This shaft carries and turns one driven wheel of a heavy cart. The wheel sits outboard of both bearings. Distances are from the wheel's middle plane.

- Wheel load: 62 kN in travel, 88 kN at crane set-down. Torque: 2440 Nm lasting, 4000 Nm at starts, at 9 rpm.
- Hub: bore 80, from 20 inboard to 52 outboard, keyway 22 wide. A washer on an M16 bolt holds it on.
- Two spherical roller bearings, 90 bore and 40 wide, from 36 to 76 and from 106 to 146 inboard. The inner rings turn under a fixed load.
- Lip seals for a 90 shaft, from 22 to 34 and from 150 to 162 inboard.
- Coupling: bore 80, from 165 to 238 inboard, keyway 22 wide.
- Greased, indoors; 120 a year.

Bending peaks at the outer bearing: 88 kN x 56 mm = 4.9 kNm, or 69 MPa in a 90 mm section. The 4000 Nm start adds 40 MPa of shear in the 80 mm ends, keyways aside. Quenched and tempered 42CrMo4 leaves room for keyways and steps.

The diameters rise toward the middle, 80, 90 and 102, so each bearing goes on warmed from its own end and stops against the central collar. The 90 mm journals run on under the seals, which saves a step. A turning inner ring under a fixed load creeps on a light fit, so the journals are ground to p6, up to 90.06. The 80 mm seats are ground 0.08 over size for a press fit that helps the keys.

Both keyways are alike and lie on the same side, so they are milled in one setting. The shaft is turned from both ends, and all four seats are ground in one holding to run true together.

The part in CadQuery (millimetres):

```python
"""Drive shaft."""

import cadquery as cq

ROLLER_BORE = 90
ROLLER_W = 40
ROLLER_ZS = (-146, -76)
SHAFT_IN, SHAFT_STEP, SHAFT_OUT, SHAFT_D, COLLAR_D = -238, -165, 52, 80, 102
KEY_W = 22
KEY_H = 14
KEY_LENGTH = 63
KEY_DEPTH = 9
KEY_ZS = (15.5, -201.5)
HUB_IN = -20
END_THREAD = 32
BEARING_FIT = 0.06
HUB_FIT = 0.08
KEY_FIT = 0.04
CHAMFER = 1

# The journals are p6, drawn at the upper limit, so that the heavily loaded inner rings can't creep; the bearings have C3 play, and go on warmed.
journal, seat = ROLLER_BORE + BEARING_FIT, SHAFT_D + HUB_FIT
collar = (ROLLER_ZS[0] + ROLLER_W, ROLLER_ZS[1])

# The half section, from the inner end to the outer end.
profile = [
    (0, SHAFT_IN),
    (seat / 2 - CHAMFER, SHAFT_IN),
    (seat / 2, SHAFT_IN + CHAMFER),
    (seat / 2, SHAFT_STEP),
    (journal / 2 - CHAMFER, SHAFT_STEP),
    (journal / 2, SHAFT_STEP + CHAMFER),
    (journal / 2, collar[0]),
    (COLLAR_D / 2, collar[0]),
    (COLLAR_D / 2, collar[1]),
    (journal / 2, collar[1]),
    (journal / 2, HUB_IN - CHAMFER),
    (journal / 2 - CHAMFER, HUB_IN),
    (seat / 2, HUB_IN),
    (seat / 2, SHAFT_OUT - CHAMFER),
    (seat / 2 - CHAMFER, SHAFT_OUT),
    (0, SHAFT_OUT),
]

keyways = (
    cq.Workplane("YZ", origin=(SHAFT_D / 2 - KEY_DEPTH, 0, 0))
    .pushPoints([(0, z) for z in KEY_ZS])
    .slot2D(KEY_LENGTH + KEY_FIT, KEY_W - KEY_FIT, 90)
    .extrude(KEY_H)
)

result = (
    cq.Workplane("XZ")
    .polyline(profile)
    .close()
    .revolve(360, (0, 0, 0), (0, 1, 0))
    .faces(">Z")
    .workplane(origin=(0, 0, SHAFT_OUT))
    .hole(16, END_THREAD)
    .cut(keyways)
)
```
